- Carries the pull of two air pistons to the main slide of an air valve, and keeps that slide pressed down.
- Datum: the pistons' axis, midway between them; x along it, z up.
- Each piston rod is 9 mm, with a groove 6 mm in diameter between x = 16.45 and 19.8, and its mirror image. The rods are in place first; this part comes down from above.
- The slide below has an oblong tray, 16 × 13.6 inside, floor at z = 1. In it lies an O-ring, 7 bore and 3 thick, to be squeezed to 2.6.
- A fixed cover rib above, 3.5 mm wide and centred on y = 0, has its underside at z = 9 and takes the O-ring's 12 N.
- Another slide works beyond y = 12.
- Moves 12 mm at each reversal, about 400 a minute; 140 N at most.
- The chamber's end walls stand 26 mm either side of the middle of that travel.
- 7 bar air, greased.
- Quantity: 5,000 a year.

It is a small bridge with a fork at each end, die cast in zinc, which fills 3 mm walls accurately enough to leave the fits as cast.

The forks are open at the bottom, so they drop over the grooved rods. Each is about 3 mm thick in a 3.35 mm groove. With 140 N on one fork, the bending stress where it joins the bridge is 140 × 6 / (18 × 3² / 6) = 31 MPa, low for zinc.

The bridge is 18 mm wide, with its top at z = 9, where it runs under the cover rib. A boss of 15.8 × 13.3 mm hangs below it into the slide's tray. Being oblong, it drives the slide and stops it turning. It ends at z = 3.6, which leaves the O-ring exactly 2.6 mm. A hole through the boss, 6.6 mm wide at the top and so not closed by the 3.5 mm rib, lets air into the middle of the O-ring, so no pressure is trapped there.

The part in build123d (millimetres):

```python
"""Carriage. A bridge whose boss drives the main slide and presses on its O-ring, z from the pistons' axis.."""

from build123d import *

DRAFT = 1.5
FLOOR_Z = 28.2
PLATE_T = 3.8
PLATE_Z = FLOOR_Z + PLATE_T
PISTON_Z = 39
NECK_R = 3
SLIDE_H = 8
TRAY_L = 16
TRAY_W = 13.6
SLIDE_RING = (7, 3, 2.6)
FORK_X, FORK_T, CARRIAGE_TOP, CARRIAGE_W = 19.5, 3, 48, 18
CUT = Mode.SUBTRACT


def outline(*corners):
    """A polygon; a third number rounds that corner."""
    with BuildSketch() as s:
        with BuildLine():
            Polyline([c[:2] for c in corners], close=True)
        make_face()
        for c in corners:
            if len(c) == 3:
                fillet(s.vertices().sort_by_distance(c[:2])[0], c[2])
    return s.sketch


def turned(*corners, plane=Plane.XY):
    """A round body about the plane's x axis, from corners (along, radius)."""
    with BuildPart() as p:
        with BuildSketch(plane):
            add(outline(*corners))
        revolve(axis=Axis(plane.origin, plane.x_dir))
    return p.part


top, boss = CARRIAGE_TOP - PISTON_Z, PLATE_Z + SLIDE_H + SLIDE_RING[2] - PISTON_Z
with BuildPart() as p:
    with BuildSketch(Plane.XY.offset(top)):
        Rectangle(2 * FORK_X + 0.2, CARRIAGE_W)
    extrude(amount=-FORK_T, taper=DRAFT)
    with BuildSketch(Plane.XY.offset(top)):
        with GridLocations(2 * FORK_X - FORK_T, 0, 2, 1):
            Rectangle(FORK_T + 0.2, CARRIAGE_W)
    extrude(amount=-top - 3.5, taper=DRAFT)
    with BuildSketch(Plane.YZ):
        add(outline((-NECK_R - 0.5, -4), (NECK_R + 0.5, -4), (NECK_R + 0.2, NECK_R + 0.4, NECK_R), (-NECK_R - 0.2, NECK_R + 0.4, NECK_R)))
    extrude(amount=FORK_X + 1, both=True, mode=CUT)
    with BuildSketch(Plane.XY.offset(top - FORK_T)):
        RectangleRounded(TRAY_L - 0.2, TRAY_W - 0.3, 2)
    extrude(amount=boss - top + FORK_T, taper=DRAFT)
    add(turned((boss, 0), (boss, SLIDE_RING[0] / 2), (top, SLIDE_RING[0] / 2 - 0.2), (top, 0), plane=Plane.ZX), mode=CUT)  # vents the inside of the ring

result = p.part
```
